A video board in a drone's belly gives off 1.2 W under the battery, and that heat must reach outside air through slots in the plastic floor. With the board's centre as datum and x forward, the board is 26 x 22 mm and is held down by thermal tape 24 x 20 mm. The floor has 17 slots across it, each 1.4 x 17 mm, at 3.2 mm pitch and centred at x -16.5. Two 1.5 mm pins stand 1 mm out of the floor on the centreline, at x -18.1 and -30.9. Battery rails leave 23.7 mm of width, and board, tape and this piece share a low space, so every tenth of height counts. 100,000 a year.

Plastic would trap the heat under the board, so a thin metal sheet must carry it sideways to more slots. Aluminium 1050 conducts well, weighs under a gram here and stamps in one stroke.

The sheet is 48 x 22 mm. It ends level with the front of the board and runs 22 mm past its rear edge, so it covers 14 of the 17 slots. At 0.3 mm thick, moving half the heat along those 22 mm costs about 0.6 x 0.022 / (220 x 6.6e-6) = 9 K, which is acceptable for so little height.

Two 1.7 mm holes drop over the pins and fix its place and direction while it is glued. They lie behind the board, so the pins do not touch it. The corners have a 2 mm radius.

CAD program (CadQuery, mm):

```python
"""Heat spreader. The origin is the middle of its underside, 11 mm behind the video board's centre.
BELLY_VENTS, SPREADER_X and SPREADER_PINS count x from a point 6.5 mm behind the board's centre."""

import cadquery as cq

BELLY_VENTS = (-10, 0, 3.2, 17)
SPREADER_X, SPREADER_SIZE, SPREADER_CORNER, SPREADER_PIN_D = -4.5, (48, 22, 0.3), 2, 1.5
SPREADER_PINS = [(BELLY_VENTS[0] - k * BELLY_VENTS[2], 0) for k in (0.5, 4.5)]

result = (
    cq.Workplane("XY")
    .box(*SPREADER_SIZE, centered=(True, True, False))
    .edges("|Z")
    .fillet(SPREADER_CORNER)
    .cut(
        cq.Workplane("XY")
        .pushPoints([(x - SPREADER_X, y) for x, y in SPREADER_PINS])
        .circle(SPREADER_PIN_D / 2 + 0.1)
        .extrude(SPREADER_SIZE[2])
    )
)
```
